A ratchet pawl must let a ram go down in steps, hold it there, and let it rise only after a full stroke; on the way up it must trail just as freely.

From the pivot, a 5 mm pin, measure toward the ram. The tooth tops pass at 7.95 mm and the bottoms of the tooth gaps are at 8.95 mm; the gaps are vees at 2.5 mm pitch. At each end of the row is a notch at least 12.7 mm long, its floor at 10.85 mm.

On the other side an extension spring of 0.7 mm wire runs to an anchor 28 mm from the pivot and must centre the pawl. Its near end is 7.5 mm from the pivot. The pawl swings in a slot 4.4 mm wide, up to 46° each way. On the spring's side, from 6 mm past the pivot, the slot opens to 12 mm, which gives the spring's hook room round the tail.

It holds about 30 N from the ram's spring, with knocks on top, unlubricated and in dust. 4,000 are needed yearly.

Reach decides everything here. At 10.3 mm the tip is too long to swing through a gap, which offers 8.95 mm, so it lodges and holds. In a notch, with 10.85 mm, it passes the centre with 0.55 mm to spare and can reverse. On the tooth tops it trails at about 40°, inside the 46° limit.

The outline is symmetrical about its long axis, because the pawl works the same way in both directions. The nose narrows to a 0.4 mm radius, which fits the vees without digging into them. The hub is 8.5 mm round a 5.1 mm bore. The tail is 5 mm wide with a 2 mm eye at 7.5 mm for the spring hook, so any tilt gives the spring a lever back to the middle.

It is one flat outline, cut from 4 mm O1 tool steel and hardened to 54 HRC against the steel teeth. That leaves 0.2 mm a side in the slot.

The part in OpenSCAD (millimetres):

```openscad
// Pawl.

$fn = 96;

PLAY = 0.05;
PAWL_REACH = 10.3;
PAWL_HUB = 8.5;
PAWL_TAIL = 7.5;
TAIL_W = 5;
TAIL_EYE = 2;
PAWL_T = 4;
PIVOT_D = 5;

eps = 0.01;

module hub() {
    circle(d = PAWL_HUB);
}

module tail() {
    hull()
        for (x = [0, PAWL_TAIL])
            translate([x, 0])
                circle(d = TAIL_W);
}

module nose() {
    offset(r = 0.4)
        offset(delta = -0.4)
            polygon([[-PAWL_REACH - 1.4, 0], [0, -2.7], [0, 2.7]]);
}

module pawl() {
    linear_extrude(PAWL_T)
        // fillets where the tail and the nose meet the hub
        offset(r = -1)
            offset(delta = 1) {
                hub();
                tail();
                nose();
            }
}

module pivot() {
    translate([0, 0, -eps])
        cylinder(r = PIVOT_D / 2 + PLAY, h = PAWL_T + 2 * eps);
}

module eye() {
    translate([PAWL_TAIL, 0, -eps])
        cylinder(d = TAIL_EYE, h = PAWL_T + 2 * eps);
}

difference() {
    pawl();
    pivot();
    eye();
}
```
